Cables rise through the middle of a robot's first joint, which is full of oil. This piece keeps the two apart. It stands still while the column turns round it at up to 105°/s.

Heights are above its seat on the reducer's lower end:
- Seat: a flat face with a 110 mm bore and four M6 threads on a 132 mm circle. An O-ring of 3 mm cord seals in the bore.
- A gear with a 94 mm bore turns round the piece.
- A shaft seal for 90 mm runs on it from 180 to 192 mm.
- The column's floor lies at 199 mm; liquid there must not run in.
- A cable bundle 45 mm across, and single plugs of 46 mm, must pass. A plastic bush with a 2.5 mm wall goes into each end.
- 400 a year.

The seal fixes the outside at 90 mm, which leaves the gear 2 mm all round. An 80 mm bore leaves a 5 mm wall, and 75 mm stays free inside the bushes for bundle and plugs.

The tube ends 220 mm above its seat. That is 21 mm above the column's floor, so spilt liquid stays outside. At the other end a flange of 150 x 8 mm takes the four M6 screws, and a slip-fit spigot in the 110 mm bore centres the tube and carries the O-ring's groove.

Turned from solid 150 mm bar, the piece would begin at 32 kg and end near 3. A sand casting in ductile iron starts close to shape and is then turned all over. Turning leaves a fine spiral, which can carry oil past the seal's lip, so the band from 175 to 197 mm above the seat is then plunge-ground to Ra 0.2 to 0.8 µm. Both mouths are chamfered to lead the bushes in. The top end must also pass up through the seal. A small chamfer down to 88 mm could catch the lip, since a seal for 90 mm wants about 85.5 mm. The outer chamfer therefore goes down to 85.5 mm over a length of 6 mm, at about 21°, and is polished, with no burr where it meets the 90 mm. The inner chamfer at this end takes only 1 mm of the wall, which leaves 1.75 mm of end face under the bush's collar. That collar is 87 mm across and would itself catch the lip, so the top bush goes in from above, once the tube is through the seal.

CAD program (CadQuery, mm):

```python
"""Cable tube, drawn upside down: its seat lies at z = 4, and it rises from there toward -Z, to its top end at z = -216."""

import cadquery as cq

SLIP = 0.04
CLEAR = {3: 3.4, 4: 4.5, 5: 5.5, 6: 6.6, 8: 9, 10: 11, 12: 13.5, 16: 17.5, 20: 22, 24: 25}

CORD = 3
SQUEEZED = 0.8

A1_BORE = 110
BASE_H = 230
TUBE_D, TUBE_BORE, TUBE_TOP, TUBE_FLANGE, TUBE_FLANGE_T = 90, 80, 446, 150, 8
SEAL_LEAD_D, SEAL_LEAD_L = 85.5, 6  # the top end's outer chamfer, polished, which opens the shaft seal's lip
TUBE_BOLTS_PCD, TUBE_BOLTS_SIZE = 132, 6
TUBE_END, TUBE_SPIGOT_R, TUBE_GROOVE_R = BASE_H - TUBE_TOP, (A1_BORE - SLIP) / 2, A1_BORE / 2 - SQUEEZED * CORD
CABLE_TUBE = [
    (TUBE_BORE / 2 + 2, 4 + TUBE_FLANGE_T),
    (TUBE_FLANGE / 2 - 1, 4 + TUBE_FLANGE_T),
    (TUBE_FLANGE / 2, 3 + TUBE_FLANGE_T),
    (TUBE_FLANGE / 2, 4),
    (TUBE_SPIGOT_R, 4),
    (TUBE_SPIGOT_R, 1),
    (TUBE_GROOVE_R, 1),
    (TUBE_GROOVE_R, -3),
    (TUBE_SPIGOT_R, -3),
    (TUBE_SPIGOT_R, -6),
    (A1_BORE / 2 - 1, -7),
    (TUBE_D / 2, -7),
    (TUBE_D / 2, TUBE_END + SEAL_LEAD_L),
    (SEAL_LEAD_D / 2, TUBE_END),
    (TUBE_BORE / 2 + 1, TUBE_END),
    (TUBE_BORE / 2, TUBE_END + 2),
    (TUBE_BORE / 2, 2 + TUBE_FLANGE_T),
]

result = (
    cq.Workplane("XZ")
    .polyline(CABLE_TUBE)
    .close()
    .revolve(360, (0, 0), (0, 1))
    .faces(">Z")
    .workplane(origin=(0, 0, 0))
    .polarArray(TUBE_BOLTS_PCD / 2, 45, 360, 4)
    .hole(CLEAR[TUBE_BOLTS_SIZE], TUBE_FLANGE_T)
)
```
